Firefighters in gloves plug accessories into the side of a robot, at a row of sockets whose carrier closes an opening of 320 x 40 mm in a 2 mm aluminium panel. Measured from the opening's centre, the panel has M4 screw holes 173 mm to each side and 17 mm above and below; the carrier must hold five sockets with 20 mm threads and 32 mm flanges, and one with a 25 mm thread and a 48 mm flange, whose nuts behind are 26 and 30 mm across flats. It is knocked, rained on and washed down, and 25 a year are needed.

All six sockets go on one flat strip, so they can be fitted and wired on the bench before the strip closes the panel.

The strip is 362 x 56 mm. It overlaps the opening by 21 mm at the ends, where the screws sit, and by 8 mm above and below, and the 48 mm flange still lies wholly on it. The nuts' corners, under 35 mm across, pass within the opening's 40 mm.

The five small sockets stand 46 mm apart, which leaves 14 mm between flanges. The large one follows 66 mm after the last, with 26 mm free. A gloved finger is some 25 mm thick and doesn't go between the small ones, so their plugs are gripped from above and below.

Stainless 304, 3 mm thick, needs no paint that plugs would chip. The strip is held only at its ends, by screws 346 mm apart, so a pull of 100 N on a plug near the middle bows it by up to 4 mm. At 160 MPa across the socket's hole it stays under the 205 MPa at which 304 yields, and springs back. It is laser-cut, with holes 0.5 mm over the threads, and polished.

The part in build123d (millimetres):

```python
"""Socket strip."""

import math
from build123d import *

STRIP = (362, 56)
STRIP_T = 3
STRIP_SCREWS = [(x, z) for x in (-173, 173) for z in (-17, 17)]
SOCKETS = [-114 + 46 * k for k in range(5)]
PENDANT_X = 136
UP = (Align.CENTER, Align.CENTER, Align.MIN)


def sin(degrees):
    return math.sin(math.radians(degrees))


def tan(degrees):
    return math.tan(math.radians(degrees))


def outline(*corners):
    """A face through corners (x, y); (x, y, r) is rounded, (x, y, -c) chamfered, and ("via", x, y) lies on an arc between its neighbours."""
    spots = [Vector(*c[1:3]) if c[0] == "via" else Vector(*c[:2]) for c in corners]
    ends, edges = [], []
    for k, corner in enumerate(corners):
        p, size = spots[k], corner[2] if len(corner) > 2 and corner[0] != "via" else 0
        back, on = (spots[k - 1] - p).normalized(), (spots[(k + 1) % len(spots)] - p).normalized()
        half = back.get_angle(on) / 2
        cut = size / tan(half) if size > 0 else -size
        ends.append((p + back * cut, p + on * cut))
        if size > 0:
            edges.append(Edge.make_three_point_arc(ends[k][0], p + (back + on).normalized() * (size / sin(half) - size), ends[k][1]))
        elif size:
            edges.append(Edge.make_line(*ends[k]))
    for k, corner in enumerate(corners):
        if corner[0] == "via":
            edges.append(Edge.make_three_point_arc(spots[k - 1], spots[k], spots[(k + 1) % len(spots)]))
        elif corners[k - 1][0] != "via" and (ends[k][0] - ends[k - 1][1]).length > 1e-6:
            edges.append(Edge.make_line(ends[k - 1][1], ends[k][0]))
    face = Face(Wire.combine(edges)[0])
    return face if face.normal_at().Z > 0 else -face


def oblong(x0, y0, x1, y1, r=0):
    return outline((x0, y0, r), (x1, y0, r), (x1, y1, r), (x0, y1, r))


def slab(face, thickness, on=Plane.XY, mode=Mode.ADD):
    extrude(on * face, amount=thickness, dir=on.z_dir, mode=mode)


def holes(points, d, depth, on=Plane.XY):
    """Holes from the plane along its normal."""
    with Locations(*[on.location * Pos(x, y) for x, y in points]):
        Cylinder(d / 2, depth, align=UP, mode=Mode.SUBTRACT)


def cover_plate(size, thickness, r, screws, d):
    slab(oblong(-size[0] / 2, -size[1] / 2, size[0] / 2, size[1] / 2, r), thickness)
    holes(screws, d, thickness)


with BuildPart() as strip:
    cover_plate(STRIP, STRIP_T, 4, STRIP_SCREWS, 4.5)
    holes([(x, 0) for x in SOCKETS], 20.5, STRIP_T)
    holes([(PENDANT_X, 0)], 25.5, STRIP_T)

result = strip.part
```
